Eight screws hold a robot's hip drive to a flat plate, right where people handle the machine. A ring in two identical pieces is to surround their heads. The piece wanted is one half; eight a year.
- Plate: 127 mm across, flat.
- Screws: M4 cap screws on a 118 mm circle at 22.5° + 45°k, heads 7 mm wide and 4 mm high. They clamp the drive through this part, and each may see 1.4 kN of working load besides its preload.
- A 92 mm spacer turns inside the ring.
- A bracket arm swings past 9 mm in front of the plate.
- No head may stand proud. The ring is in plain view and should be black and hold its colour under handling.

Because the screws clamp through it, the ring belongs to the bolted joint. Nylon would creep under the heads and let the preload go, so I mill it from 7075-T6 and anodise it black.

It is 6 mm thick, leaving 3 mm to the passing arm. Counterbores 4 mm deep take the heads flush and leave 2 mm of metal beneath them. The band runs from 98 to 128 mm in diameter: 3 mm clear of the turning spacer, and just covering the plate's edge.

Sharp edges can cut a hand, and the black coating wears through there first. So the outlines of both faces and the outer corners of the ends have a 0.5 mm chamfer, milled ahead of anodising. At the back it takes the ring down to 127 mm, flush with the plate's edge. Of the 1.2 mm wall outside the counterbores, that leaves 0.7 mm at the front face. The mouths of the counterbores are only deburred: the same chamfer there would leave 0.2 mm.

Each half stops 0.25 mm short of the middle, so the two never jam against each other before the screws pull them flat. Between the screws there is a row of plain 3.4 mm holes.

The part in build123d (millimetres):

```python
"""Roll ring. One of two halves. It lies on the plate at z = 0; its front, where the screws go in, faces -z."""

from collections import namedtuple
from math import acos, cos, radians, sin, tan
from build123d import *

Size = namedtuple("Size", "name module stator gap magnets bearing body ribs ring_screws bolts bolt pilot leads rated peak speed")
SMALL = Size("Small", 0.6, 110, 86, 77, 90, 116, 118, 82, 68, 5, 50, 48, 60, 176, 1150)
ROLL_RING_T = 6
ROLL_RING_EDGE = 0.5  # chamfer, milled before anodising
METRIC = {2: (0.4, 2.4, 4.4, 3.8, 1.5), 3: (0.5, 3.4, 6.1, 5.5, 2.5), 4: (0.7, 4.5, 7.6, 7, 3), 5: (0.8, 5.5, 9.4, 8.5, 4),
          6: (1, 6.6, 10.8, 10, 5), 8: (1.25, 9, 14, 13, 6)}
CUT = Mode.SUBTRACT
Y = Plane.XZ
Z = Plane.XY


def polar(r, angle, centre=(0, 0)):
    return centre[0] + r * cos(radians(angle)), centre[1] + r * sin(radians(angle))


def circle_of(d, count, start=0):
    return [polar(d / 2, start + 360 * k / count) for k in range(count)]


def outline(*corners, bevel=False):
    """A face through corners (u, v) or (u, v, r); r rounds the corner, or bevels it."""
    runs, spots = [], [Vector(*c[:2]) for c in corners]
    for k, (p, corner) in enumerate(zip(spots, corners)):
        a, b = (spots[k - 1] - p).normalized(), (spots[(k + 1) % len(spots)] - p).normalized()
        if len(corner) == 2:
            runs.append([p])
        elif bevel:
            runs.append([p + a * corner[2], p + b * corner[2]])
        else:
            r, half = corner[2], acos(a.dot(b)) / 2
            runs.append([p + a * (r / tan(half)), p + (a + b).normalized() * (r / sin(half) - r), p + b * (r / tan(half))])
    with BuildSketch() as sketch:
        with BuildLine():
            for before, run in zip(runs[-1:] + runs, runs):
                Line(before[-1], run[0])
                if len(run) > 1:
                    (Line if bevel else ThreePointArc)(*run)
        make_face()
    return sketch.sketch


def disc(r, centre=(0, 0)):
    with BuildSketch() as sketch, Locations(centre):
        Circle(r)
    return sketch.sketch


def box(u0, u1, v0, v1, *r):
    return outline((u0, v0, *r), (u1, v0, *r), (u1, v1, *r), (u0, v1, *r))


def level(axis, at):
    return axis.offset(-at if axis is Y else at)


def pad(sketch, axis, a, b, mode=Mode.ADD):
    """Extrudes a sketch along an axis from a to b."""
    way = level(axis, b).origin - level(axis, a).origin
    return extrude(level(axis, a) * sketch, way.length, way.normalized(), mode=mode)


def rounds(axis, spots, d, a, b, mode=Mode.ADD):
    with BuildSketch() as sketch, Locations(*spots):
        Circle(d / 2)
    pad(sketch.sketch, axis, a, b, mode)


def holes(axis, spots, d, a, b):
    rounds(axis, spots, d, a, b, CUT)


def clearance(axis, spots, m, mouth, end, seat=None):
    holes(axis, spots, METRIC[m][1], mouth, end)
    if seat is not None:
        holes(axis, spots, METRIC[m][2], mouth, seat)


def mount_ribs(size):
    return circle_of(size.ribs, 8, 22.5)


with BuildPart() as part:
    pad((disc(64) - disc(49)) & outline((0.25, -64, ROLL_RING_EDGE), (70, -64), (70, 64), (0.25, 64, ROLL_RING_EDGE), bevel=True), Z, -ROLL_RING_T, 0)
    chamfer(part.edges().filter_by(Axis.Z, reverse=True), ROLL_RING_EDGE)  # round both faces; the holes come later, so their mouths stay plain
    clearance(Z, mount_ribs(SMALL), 4, -ROLL_RING_T, 0, -2)
    holes(Z, circle_of(SMALL.ribs - 2, 8, 10), 3.4, -ROLL_RING_T, 0)

result = part.part
```
